For the left ankle of a walking brace we need 50 a year of the inner cheek, which holds two sprung plungers; measure from the pivot's axis and inward from the top face of the strut's rib, which is 21.9 mm wide and 3.1 mm proud, with M6 screws at heights 43 and 72 mm. A 5.5 mm stirrup swings between 30 mm washers, the inner one ending at depth 9.7, on a 12 mm pivot with a 17 × 1.5 mm head; its lobes rise to 18.4 mm behind the pivot and 35.2 mm ahead. The plungers stand 18 mm behind and ahead at depth 5.2, with noses of 6.8 and 8.8 mm and 10.8 mm collars that rest on 118° cones at heights 25 and 42, and M12 × 1 adjusters, 20 mm long, stop them with tips at 78.4 and 73.2 mm; the front one pushes up with 9.6 kN.

Everything here hangs on two parallel channels, so I mill the body from 7075-T6 plate and drill and tap them in a jig. Each channel is 11 mm for collar and spring, with a nose bore of 7 mm behind and 9 mm ahead. The drill's own point forms the cone that the collar rests on. The top 24 mm is threaded M12 × 1. The front adjuster engages 11.8 mm when open: 9,570 N / (π × 12 × 11.8 / 2) is about 43 MPa of shear.

The pocket for the stirrup has a stepped roof, 20 mm high behind and 36.5 mm ahead, just over the lobes. A lower roof behind leaves more metal round the rear nose.

The cheek is 4.8 mm thick, with a shallow 18 mm recess that sinks the pivot's head away from the other leg. A 22 mm keyway, 3 mm deep, seats on the strut's rib and keeps the housing square. The body is 52 mm wide and 85 mm high above the pivot.

The model, in build123d:

```python
"""Ankle housing.

x runs to the rear and y up, both from the pivot's axis; z runs outward, and the top face of the strut's rib lies at z = -31.
"""

import math
from build123d import *

ADD, CUT = Mode.ADD, Mode.SUBTRACT
LINK_T = 10
RAIL_T = 14
RAIL_GROOVE = 5
STRUT_T = 12
STRUT_Z1 = -LINK_T - RAIL_T + RAIL_GROOVE
STRUT_Z0 = STRUT_Z1 - STRUT_T
ANKLE_W = 52
ANKLE_UP = 85
ANKLE_R = 18
ANKLE_TAPER = 30
ANKLE_T, ANKLE_REBATE, ANKLE_RIB_W, ANKLE_PLAY, HOUSING_SCREWS = 17.5, 3, 22, 0.1, [(0, 43), (0, 72)]
PIVOT_D = 12
PIVOT_HEAD = (17, 1.5)
WASHER_T = 2
STIRRUP_HEAD_T = 5.5
HOUSING_Z1 = STRUT_Z0 + ANKLE_REBATE
HOUSING_Z0 = HOUSING_Z1 - ANKLE_T
STIRRUP_Z = STRUT_Z0 - WASHER_T - ANKLE_PLAY - STIRRUP_HEAD_T / 2
CHEEK_Z = STIRRUP_Z - STIRRUP_HEAD_T / 2 - WASHER_T - ANKLE_PLAY
CHANNEL_X, CHANNEL_Z, CHANNEL_D, ROOF_STEP = 18, STIRRUP_Z - 0.3, 11, 6
CHANNELS = {"rear": dict(way=1, lobe=14, top=7, nose=7, roof=20, seat=25, stem=38, wire=2, coils=14, free=55),
            "front": dict(way=-1, lobe=40, top=30, nose=9, roof=36.5, seat=42, stem=22, wire=1.6, coils=9, free=30)}
DRILL_POINT = 118
ADJUSTER_D = 12
ADJUSTER_THREAD = 24


def corner(a, b, c):
    """Where the arc of radius b[2] leaves a-b, its middle, where it meets b-c, and the angle turned (left is positive)."""
    p, r = Vector(b[0], b[1]), b[2] if len(b) > 2 else 0
    u, v = (p - Vector(a[0], a[1])).normalized(), (Vector(c[0], c[1]) - p).normalized()
    turn = math.atan2(u.cross(v).Z, u.dot(v))
    run = r * math.tan(abs(turn) / 2)
    return p - u * run, p + (v - u).normalized() * (r / math.cos(turn / 2) - r), p + v * run, turn


def outline(corners):
    """A face through (x, y) or (x, y, radius) corners."""
    arcs = [corner(corners[k - 1], c, corners[(k + 1) % len(corners)]) for k, c in enumerate(corners)]
    edges = []
    for before, arc in zip(arcs[-1:] + arcs, arcs):
        if (arc[0] - before[2]).length > 1e-6:
            edges.append(Edge.make_line(before[2], arc[0]))
        if (arc[2] - arc[0]).length > 1e-6:
            edges.append(Edge.make_three_point_arc(*arc[:3]))
    face = Face(Wire(edges))
    return face if face.normal_at().Z > 0 else -face


def block(x0, x1, y0, y1, r=0):
    return outline([(x0, y0, r), (x1, y0, r), (x1, y1, r), (x0, y1, r)])


def raise_(sketch, z0, z1, mode=ADD):
    """Extrudes a sketch between two heights."""
    return extrude(Pos(0, 0, z0) * sketch, z1 - z0, dir=(0, 0, 1), mode=mode)


def turn(profile, mode=ADD):
    """Revolves (diameter, z) points about z."""
    revolve(Face(Wire.make_polygon([(d / 2, 0, z) for d, z in profile])), Axis.Z, mode=mode)


def drill(points, d, z0, z1, plane=Plane.XY):
    with Locations(*[plane.location * Pos(x, y, (z0 + z1) / 2) for x, y in points]):
        Cylinder(d / 2, abs(z1 - z0), mode=CUT)


def ankle_sketch():
    half, slope = ANKLE_W / 2, math.radians(ANKLE_TAPER)
    tip = -ANKLE_R / math.sin(slope)
    waist = tip + half / math.tan(slope)
    return outline([(-half, ANKLE_UP, 4), (-half, waist, 20), (0, tip, ANKLE_R), (half, waist, 20), (half, ANKLE_UP, 4)])


def seat_level(end, d):
    """The height at which the point of the channel's drill has the diameter d."""
    return CHANNELS[end]["seat"] - (CHANNEL_D - d) / 2 / math.tan(math.radians(DRILL_POINT / 2))


def ankle_block():
    rear, front = (c["roof"] for c in CHANNELS.values())
    room = outline([(-ANKLE_W, -ANKLE_W), (ANKLE_W, -ANKLE_W), (ANKLE_W, rear), (ROOF_STEP, rear, 6), (-ROOF_STEP, front, 6), (-ANKLE_W, front)])
    with BuildPart() as housing:
        raise_(ankle_sketch(), HOUSING_Z0, HOUSING_Z1)
        raise_(room, CHEEK_Z, HOUSING_Z1, CUT)  # the stirrup swings here
        raise_(block(-ANKLE_RIB_W / 2, ANKLE_RIB_W / 2, 0, ANKLE_UP), STRUT_Z0, HOUSING_Z1, CUT)  # it seats on the strut's rib
        drill(HOUSING_SCREWS, 6, HOUSING_Z0, HOUSING_Z1)
        drill([(0, 0)], PIVOT_D, HOUSING_Z0, CHEEK_Z)
        drill([(0, 0)], PIVOT_HEAD[0] + 1, HOUSING_Z0, HOUSING_Z0 + PIVOT_HEAD[1])
    return housing.part


def make_turned(profile):
    """A round body from (diameter, z) points; here, the shape of a channel to be cut out."""
    with BuildPart() as part:
        turn(profile)
    return part.part


thread_end = ANKLE_UP - ADJUSTER_THREAD
channels = [Pos(c["way"] * CHANNEL_X, 0, CHANNEL_Z) * Rot(-90, 0, 0)
            * make_turned([(0, c["roof"]), (c["nose"], c["roof"]), (c["nose"], seat_level(end, c["nose"])), (CHANNEL_D, c["seat"]), (CHANNEL_D, thread_end), (ADJUSTER_D, thread_end), (ADJUSTER_D, ANKLE_UP), (0, ANKLE_UP)])
            for end, c in CHANNELS.items()]
with BuildPart() as housing:
    add(ankle_block())
    add(channels, mode=CUT)

result = housing.part
```
